- Takes the torque of a gearbox's first planet carrier to the three planets of its output stage: 7.5 N m at worst, 600 rpm, both directions.
- Datum: rear face of a 6 x 13 x 5 ball bearing that supports the front end, z = 0, rearward positive. Its inner ring is 8.2 mm across.
- Planets: 24 teeth, module 0.6, 20°, centres 14.4 mm from the axis, z = 0.85 to 13.85.
- Carrier: steel disc, 37 mm across, with a 10 mm bore, z = 27.8 to 32.8. The joint must have no play.
- The part is put in from behind, through a 16.5 mm bore that turns at a different speed.
- Another pinion turns 0.6 mm behind the carrier.
- Greased; 3,000 a year.

The centre distance and the planets call for 24 teeth, 15.6 mm over the tips, which pass the 16.5 mm bore with 0.45 mm all round. Each contact carries 7.5 / (3 × 0.0072) = 347 N and about 915 MPa. That needs hard flanks, so the part is turned and hobbed from 16MnCr5 and case-hardened.

The teeth are 15 mm long and overlap the planets at both ends. Behind them the neck is 12.5 mm, just below the 12.9 mm tooth roots, so the hob runs out freely.

The shank is knurled, 10.03 mm across, pressed into the carrier's 10 mm bore and ending flush with it. Counted as a plain fit, it presses with about 290 MPa over 138 mm², which at a friction of 0.12 holds some 24 N m.

In front, a ground 5.992 mm pilot slides into the bearing. An 8 mm boss, 0.4 mm high, meets only its inner ring and keeps the teeth off the outer one.

The part in CadQuery (millimetres):

```python
"""Second sun."""

import math
import cadquery as cq

LEAD = 0.5  # lead-in of seats, spigots and shaft ends
EDGE = 0.2  # broken edge
SEAT = 0.008  # a ground seat is this much tight (k5), or free where it must slide (g5)
PRESS = 0.03  # interference of the shank in the carrier's bore
OUTPUT_BEARING = (17, 35, 10, 22)  # 6003 NR
CARRIER_BEARING = (20, 42, 8, 27.2)  # 16004
PILOT_BEARING = (6, 13, 5, 8.2)  # 686
COLLAR_T = 1.5
X_OUTPUT_CARRIER = OUTPUT_BEARING[2] + COLLAR_T
MODULE = 0.6
PRESSURE_ANGLE = 20
THINNING = 0.013  # off each tooth, for backlash
SECOND_SUN_TEETH = 24
OUTPUT_W = 13
WASHER_T = 0.8
FLOAT = 0.1  # end play at each running face
FIRST_CARRIER_T = 5
SECOND_SHANK, SUN_BOSS_D, SUN_BOSS_H, SUN_PILOT_L = 10, 8, 0.4, 4.5
SECOND_SUN_W, SUN_NECK_D = 15, 12.5
FRONT_CHEEK_T = 5.4
REAR_CHEEK_T = 4
CARRIER_GAP = 0.5
WINDOW_L = 2 * WASHER_T + OUTPUT_W + 2 * FLOAT
X_OUTPUT_STAGE = X_OUTPUT_CARRIER + FRONT_CHEEK_T
X_CAGE_END = X_OUTPUT_STAGE + WINDOW_L + REAR_CHEEK_T
X_CARRIER_BEARING = X_CAGE_END + CARRIER_GAP
X_SHAFT_END = X_CARRIER_BEARING + CARRIER_BEARING[2]
X_FIRST_CARRIER = X_SHAFT_END + CARRIER_GAP
SECOND_SUN_L = X_FIRST_CARRIER - X_OUTPUT_STAGE


def stepped(start, *runs):
    """A contour [(diameter, z), ...] of runs (diameter, to z, chamfer); each outer corner is chamfered."""
    points = []
    for k, (d, end, corner) in enumerate(runs):
        free = [not 0 <= n < len(runs) or runs[n][0] < d for n in (k - 1, k + 1)]
        points += [(d - 2 * corner, start), (d, start + corner)] if corner and free[0] else [(d, start)]
        points += [(d, end - corner), (d - 2 * corner, end)] if corner and free[1] else [(d, end)]
        start = end
    return points


def polar(radius, angle):
    return radius * math.cos(math.radians(angle)), radius * math.sin(math.radians(angle))


def tip_diameter(teeth):
    return MODULE * (teeth + 2)


def half_tooth(teeth, radius, thinning):
    """Half the angle that an involute tooth takes up at this radius."""
    alpha = math.radians(PRESSURE_ANGLE)
    roll = math.acos(min(1, MODULE * teeth / 2 * math.cos(alpha) / radius))
    thickness = math.pi * MODULE / 2 - thinning
    return math.degrees(thickness / (MODULE * teeth) + math.tan(alpha) - alpha - math.tan(roll) + roll)


def toothed(teeth, tip, thinning=THINNING):
    """An involute outline with a tooth on +X and fully rounded roots."""
    root, tip = MODULE * (teeth - 2.5) / 2, tip / 2
    foot = max(root, MODULE * teeth / 2 * math.cos(math.radians(PRESSURE_ANGLE)))
    middle = (foot + tip) / 2
    a_foot, a_middle, a_tip = [half_tooth(teeth, r, thinning) for r in (foot, middle, tip)]
    step = 360 / teeth
    outline = cq.Workplane("XY").moveTo(*polar(foot, -a_foot))
    for k in range(teeth):
        a = k * step
        outline = (
            outline.threePointArc(polar(middle, a - a_middle), polar(tip, a - a_tip))
            .threePointArc(polar(tip, a), polar(tip, a + a_tip))
            .threePointArc(polar(middle, a + a_middle), polar(foot, a + a_foot))
            .threePointArc(polar(root, a + step / 2), polar(foot, a + step - a_foot))
        )
    return outline.close()


SECOND_SUN_OUTSIDE = stepped(
    -SUN_PILOT_L,
    (PILOT_BEARING[0] - SEAT, 0, LEAD),
    (SUN_BOSS_D, SUN_BOSS_H, 0),
    (tip_diameter(SECOND_SUN_TEETH), SUN_BOSS_H + SECOND_SUN_W, EDGE),
    (SUN_NECK_D, SECOND_SUN_L, 0),
    (SECOND_SHANK + PRESS, SECOND_SUN_L + FIRST_CARRIER_T, 0.3),
)
outside = SECOND_SUN_OUTSIDE
teeth = SECOND_SUN_TEETH

start, end = outside[0][1], outside[-1][1]
cutter = toothed(teeth, tip=tip_diameter(teeth) + EDGE).extrude(end - start).translate((0, 0, start))
gear = (
    cq.Workplane("XZ")
    .polyline([(0, start), *[(d / 2, z) for d, z in outside], (0, end)])
    .close()
    .revolve(360, (0, 0, 0), (0, 1, 0))
    .intersect(cutter)
)

result = gear
```
